- Turns inside a lock body and drives the cam; 20,000 a year.
- Datum: body's rear face, bore axis. Bore 12.99 mm; front face at 40.5; cam slot from 5 to 15.
- Running clearance 0.05 mm. End play 0.12 mm, shared equally.
- Five 2.9 mm pins at 18.3 to 34.3, pitch 4; noses 90°, radius 0.8. Key out, they hang 3.6 mm from the key's back.
- Key: 2.28 mm thick, 8.4 high, tip about 2.7 high, back flush with the plug, first cut 7.26 from the shoulder; play 0.1 a side. Round grooves (height, width, depth): one face 4.2, 1.6, 1.24 and 8.2, 3.2, 0.6; other face 1.8, 1.6, 0.6 and 6.6, 1.6, 1.24.
- Clip: 0.76 thick, 12.12 bore, behind the slot's front wall.
- Cam: 2 mm cross pin at 6.9; eight settings, two of them with the pin in the key's plane.
- 1.5 N·m; 30 N axially; damp.

Turned from free-cutting brass and nickel plated. At 12.93 mm, plus 5 µm of nickel a side, it has its 0.05 mm in the bore.

The shoulder's position puts the front at 41.56 mm. A 1 mm collar behind it, 14.5 mm across, stops 0.06 mm short of the body. The clip's groove starts at 14.18 mm, which leaves the same 0.06 mm on the pull. It is 0.9 mm wide with a 12.2 mm floor, so the clip grips.

The pin bores are 3 mm. Each ends in a 2.7 mm step, on which the nose hangs at 3.6 mm.

The keyway is slotted and broached right through, open at the key's back. Its wards are the key's grooves less 0.1 mm of play. A 5 mm countersink at about the tip's height leads the key in.

Four cross holes at 45° give eight settings, since the pin fits either way round.

The part in CadQuery (millimetres):

```python
"""Plug."""

from math import radians, sin, tan
import cadquery as cq

SCREW_X = 10
LENGTH = 40.5
EDGE = 0.3
SLOT_W = 10
BORE_D = 13
CHAMBER_D, CHAMBER_FIRST, CHAMBER_PITCH = 3, 6.2, 4
SLOT_REAR, SLOT_FRONT = SCREW_X - SLOT_W / 2, SCREW_X + SLOT_W / 2
KEY_T = 2.28  # stock strip
KEY_PLAY = 0.1  # a side in the keyway
BLADE_H = 8.4
TIP_H = 2.6
CUT_STEP = 0.6  # six depths, of which this cylinder's code uses four; each cylinder gets a code of its own
CUT_H = {size: BLADE_H - depth * CUT_STEP for size, depth in {"A": 2, "B": 3, "C": 4, "D": 6}.items()}
CODE = "CBCDA"  # sizes of the key pins, from the shoulder on
CUTS = [CUT_H[size] for size in CODE]
WARD = KEY_T / 2 + KEY_PLAY  # paracentric: under the pins a ward reaches the middle plane from each side
GROOVES = [(1, 4.2, 1.6, WARD, 3), (1, 8.2, 3.2, 0.6, 4), (-1, 1.8, 1.6, 0.6, 5), (-1, 6.6, 1.6, WARD, 3)]
PLUG_D = BORE_D - 0.07  # 0.05 of play is left when both are plated
END_PLAY = 0.12  # half each way from where the pin bores line up, so that collar and clip bear before the pins do
COLLAR_D, COLLAR_L, COLLAR_EDGE = 14.5, 1, 0.5
COLLAR_X = LENGTH + END_PLAY / 2
FACE_X = COLLAR_X + COLLAR_L
TAIL_X = 0.2  # the tail runs in the rear wall
CLIP_T = 0.76  # stock strip
GROOVE_D, GROOVE_W = 12.2, 0.9
GROOVE_X = SLOT_FRONT - CLIP_T - END_PLAY / 2
KEY_BACK = PLUG_D / 2  # flush with the plug
MOUTH_D = 5  # a countersink that leads the key's tip in
REST_H = 3.6  # the pins' noses stand this high over the key's back when the key is out
SEAT_D, SEAT_L, DRILL_POINT = 2.7, 0.5, 118  # each nose then sits on the step that the reamer leaves
KEY_IN_PLUG = cq.Plane(origin=(FACE_X, 0, KEY_BACK), xDir=(0, 0, -1), normal=(1, 0, 0))
PIN_X = [LENGTH - CHAMBER_FIRST - i * CHAMBER_PITCH for i in range(len(CUTS))]
NOSE_ANGLE, NOSE_R = 90, 0.8
SEAT_Z = KEY_BACK - REST_H - SEAT_D / 2 / tan(radians(NOSE_ANGLE / 2)) + NOSE_R / sin(radians(NOSE_ANGLE / 2)) - NOSE_R
CAM_X = SLOT_REAR + 0.3
LUG_REST, LUG_STEP = 30, 45  # eight settings
LUG_SETTING = 2
LUG_ANGLE = LUG_REST + LUG_SETTING * LUG_STEP - 180  # from the key's back
CAM_HOLE = -75  # from the lug
CROSS_ANGLE = LUG_ANGLE + CAM_HOLE
CROSS_HOLES = range(CROSS_ANGLE, CROSS_ANGLE + 180, LUG_STEP)
CROSS_X = 1.6  # from the cam's rear face
CROSS_D = 2


def groove_section(face, height, cutter, depth, play=0):
    """One groove of the blade, seen along it: X is the key's height, Y its thickness."""
    return (
        cq.Workplane(KEY_IN_PLUG)
        .moveTo(height, face * (KEY_T / 2 - depth + KEY_T))
        .slot2D(2 * (KEY_T - play), cutter - 2 * play, 90)
    )


def keyway():
    """The blade's section with play, open past its back; the grooves leave the wards."""
    way = (
        cq.Workplane(KEY_IN_PLUG)
        .moveTo(BLADE_H + 2 * KEY_PLAY - (BLADE_H + 2) / 2, 0)
        .rect(BLADE_H + 2, KEY_T + 2 * KEY_PLAY)
        .extrude(-FACE_X)
    )
    for groove in GROOVES:
        way = way.cut(groove_section(*groove[:4], KEY_PLAY).extrude(-FACE_X))
    return way


r, point = PLUG_D / 2, SEAT_D / 2 / tan(radians(DRILL_POINT / 2))
plug = (
    cq.Workplane("XY")
    .polyline([
        (TAIL_X, 0),
        (FACE_X, 0),
        (FACE_X, COLLAR_D / 2 - COLLAR_EDGE),
        (FACE_X - COLLAR_EDGE, COLLAR_D / 2),
        (COLLAR_X, COLLAR_D / 2),
        (COLLAR_X, r),
        (GROOVE_X + GROOVE_W, r),
        (GROOVE_X + GROOVE_W, GROOVE_D / 2),
        (GROOVE_X, GROOVE_D / 2),
        (GROOVE_X, r),
        (TAIL_X + EDGE, r),
        (TAIL_X, r - EDGE),
    ])
    .close()
    .revolve(360, (0, 0, 0), (1, 0, 0))
)

# pin bores
pin_bore = (
    cq.Workplane("XZ")
    .polyline([
        (0, -PLUG_D),
        (CHAMBER_D / 2, -PLUG_D),
        (CHAMBER_D / 2, 0),
        (SEAT_D / 2, 0),
        (SEAT_D / 2, SEAT_L),
        (0, SEAT_L + point),
    ])
    .close()
    .revolve(360, (0, 0, 0), (0, 1, 0))
)
for x in PIN_X:
    plug = plug.cut(pin_bore.translate((x, 0, SEAT_Z)))

cross_hole = cq.Workplane("XY").circle(CROSS_D / 2).extrude(PLUG_D, both=True)
for angle in CROSS_HOLES:
    plug = plug.cut(cross_hole.rotate((0, 0, 0), (1, 0, 0), angle).translate((CAM_X + CROSS_X, 0, 0)))

mouth = cq.Solid.makeCone(
    MOUTH_D / 2, 0, MOUTH_D / 2, pnt=cq.Vector(FACE_X, 0, KEY_BACK - TIP_H), dir=cq.Vector(-1, 0, 0)
)
plug = plug.cut(cq.Workplane(obj=mouth))

plug = plug.cut(keyway())

result = plug
```
